- Internal gear that turns a vehicle's drive wheel.
- Datum: middle of the tread, x toward the motor.
- Hub: 194 mm bore with a shoulder at x = −13; six M8 threads on a 172 mm circle from 0°, and an 8 mm dowel on it at 270°.
- A cover closes the hub from the other side. Its screws and the dowel pass through this part, and it bears at x = 5.
- Three planets on fixed axes 42.75 mm from the centre: module 1.5, 40 teeth, 20°, from x = −12 to 4.
- The fixed cage round them is 140 mm across.
- Torque: 160 Nm driving peak, 274 Nm when the brake holds. 88 rpm, in grease.
- Number needed: 300 a year.

Planet axes at 42.75 mm and 40 teeth ask for 97 internal teeth. Their tips lie on about 142 mm, which clears the 140 mm cage by about 1 mm all round.

Under the brake each mesh carries 274 / 0.07275 / 3 = 1,255 N. The gear fills the 18 mm between shoulder and cover, so the 16 mm planets stay fully in mesh with 1 mm to spare at each end.

I make it a separate ring of 42CrMo4, because the hub's shoulder would stop a broach. It is turned from tube, broached straight through, induction hardened on the teeth and ground outside to slip into the bore with 0.04 mm play.

Six 9 mm holes let the cover's screws clamp it. They leave about 7 mm of wall to the tooth roots. The dowel hole fixes the angle. Should friction fail, the pin would see 274 / 0.086 = 3.2 kN, 63 MPa in shear.

CAD program (build123d, mm):

```python
"""Second ring gear. The axle lies along z here: z is the brief's x, from the middle of the tread toward the motor."""

import math
from collections import namedtuple
from build123d import *

SLIP = 0.04  # play of a spigot, off the shaft
LEAD_IN = 0.3  # chamfer at the mouth of a reamed hole
POINT = 140  # drill point
PITCH = {3: 0.5, 4: 0.7, 5: 0.8, 6: 1.0, 8: 1.25}
CLEARANCE = {3: 3.4, 4: 4.5, 5: 5.5, 6: 6.6, 8: 9.0}
COUNTERBORE = {4: 8.0, 5: 9.5, 6: 11.0, 8: 14.5}
SUNK_HEAD = {4: (8.96, 2.5), 5: (11.2, 3), 6: (13.44, 4)}  # ISO 10642: head, key
Holes = namedtuple("Holes", "kind d at z way depth through head pitch edge", defaults=(False, 0, None, 0))
Gear = namedtuple("Gear", "module teeth backlash")


def polar(radius, angle):
    return radius * math.cos(math.radians(angle)), radius * math.sin(math.radians(angle))


def bolt_circle(diameter, count, start=0, centre=(0, 0)):
    spots = [polar(diameter / 2, start + 360 * k / count) for k in range(count)]
    return [(centre[0] + x, centre[1] + y) for x, y in spots]


def core_d(holes):
    return round(holes.d - (holes.pitch or PITCH[holes.d]) + 0.01, 1)


def core_depth(holes):
    """How deep the drill goes under a blind thread or reamed hole."""
    return holes.depth + (3 * (holes.pitch or PITCH[holes.d]) if holes.kind == "tapped" else 1)


WHEEL_W = 80
RING_2 = Gear(1.5, 97, 0.08)
HUB_BORE = 194
SIDE = WHEEL_W / 2
RING_2_X = -13
RING_2_END = 5
HUB_PCD = 172
HUB_SCREWS = bolt_circle(HUB_PCD, 6)
HUB_DOWEL = [polar(HUB_PCD / 2, 270)]
RING_2_BORE = RING_2.module * (RING_2.teeth - 2)
SECOND_RING = [(RING_2_BORE, RING_2_X), (HUB_BORE - SLIP, RING_2_X, 1), (HUB_BORE - SLIP, RING_2_END, 0.5), (RING_2_BORE, RING_2_END)]
SECOND_RING_HOLES = [Holes("drilled", CLEARANCE[8], HUB_SCREWS, RING_2_END, -1, RING_2_END - RING_2_X, True),
                     Holes("reamed", 8 + SLIP, HUB_DOWEL, RING_2_END, -1, RING_2_END - RING_2_X, True)]


def half_section(section):
    with BuildSketch(Plane.XZ) as sketch:
        Polygon(*[(d / 2, z) for d, z, *_ in section], align=None)
        for d, z, edge in (point for point in section if len(point) == 3):
            corner = sketch.vertices().sort_by_distance((d / 2, z))[0]
            if edge > 0:
                chamfer(corner, edge)
            else:
                fillet(corner, -edge)
    return sketch.sketch


def hole_cutter(holes):
    """One hole of a pattern, from z = 0 downward; a thread is plain, at its major diameter."""
    d, depth = holes.d, holes.depth
    if holes.kind == "counterbored":
        wall = [(COUNTERBORE[d], 0), (COUNTERBORE[d], -holes.head), (CLEARANCE[d], -holes.head), (CLEARANCE[d], -depth)]
    elif holes.kind == "countersunk":
        wall = [(SUNK_HEAD[d][0], 0), (CLEARANCE[d], (CLEARANCE[d] - SUNK_HEAD[d][0]) / 2), (CLEARANCE[d], -depth)]
    elif holes.kind in ("reamed", "bored"):
        wall = [(d + 2 * LEAD_IN, 0), (d, -LEAD_IN), (d, -depth)]
    else:
        wall = [(d, 0), (d, -depth)]
    if holes.edge:
        wall[:1] = [(wall[0][0] + 2 * holes.edge, 0), (wall[0][0], -holes.edge)]
    floor = -depth
    if holes.kind in ("tapped", "reamed") and not holes.through:
        core = core_d(holes) if holes.kind == "tapped" else round(d - 0.2, 1)
        wall += [(core, -depth), (core, -core_depth(holes))]
        floor = -core_depth(holes) - core / 2 / math.tan(math.radians(POINT / 2))
    with BuildPart() as cutter:
        revolve(half_section([(0, 0), *wall, (0, floor)]), Axis.Z)
    return cutter.part


def drill(patterns, frame=Location()):
    """Cuts hole patterns in the part that is being built."""
    for holes in patterns:
        cutter = hole_cutter(holes)
        with Locations(*[frame * Pos(x, y, holes.z) * Rot(0 if holes.way < 0 else 180, 0, 0) for x, y in holes.at]):
            add(cutter, mode=Mode.SUBTRACT)


def flank(gear, internal=False):
    """(radius, half the tooth's angle) from root to tip. An internal gear's gap is such a tooth."""
    pitch_r = gear.module * gear.teeth / 2
    base_r = pitch_r * math.cos(math.radians(20))
    low, high = (pitch_r - 1.1 * gear.module, pitch_r + 1.25 * gear.module) if internal else (pitch_r - 1.25 * gear.module, pitch_r + 1.05 * gear.module)
    thickness = math.pi * gear.module / 2 + (gear.backlash if internal else -gear.backlash)
    involute = lambda r: math.sqrt(max((r / base_r) ** 2 - 1, 0)) - math.acos(min(base_r / r, 1))
    start = max(low, base_r)
    radii = [low] * (low < start) + [start + (high - start) * k / 4 for k in range(5)]
    return [(r, math.degrees(thickness / 2 / pitch_r + involute(pitch_r) - involute(r))) for r in radii]


def gear_outline(gear, internal=False):
    """Involute teeth of 20 degrees, the first on the x axis."""
    side, step = flank(gear, internal), 360 / gear.teeth
    root, curve = side[0], side[-5:]
    with BuildLine() as tooth:
        for hand in (-1, 1):
            Spline(*[polar(r, hand * a) for r, a in curve])
            if root != curve[0]:
                Line(polar(root[0], hand * root[1]), polar(curve[0][0], hand * curve[0][1]))
        Line(polar(curve[-1][0], -curve[-1][1]), polar(*curve[-1]))
        ThreePointArc(polar(*root), polar(root[0], step / 2), polar(root[0], step - root[1]))
    with BuildSketch() as sketch:
        make_face([edge.rotate(Axis.Z, k * step) for k in range(gear.teeth) for edge in tooth.edges()])
    return sketch.sketch


with BuildPart() as ring:
    revolve(half_section(SECOND_RING), Axis.Z)
    drill(SECOND_RING_HOLES)
    extrude(gear_outline(RING_2, internal=True), SIDE, both=True, mode=Mode.SUBTRACT)

result = ring.part
```
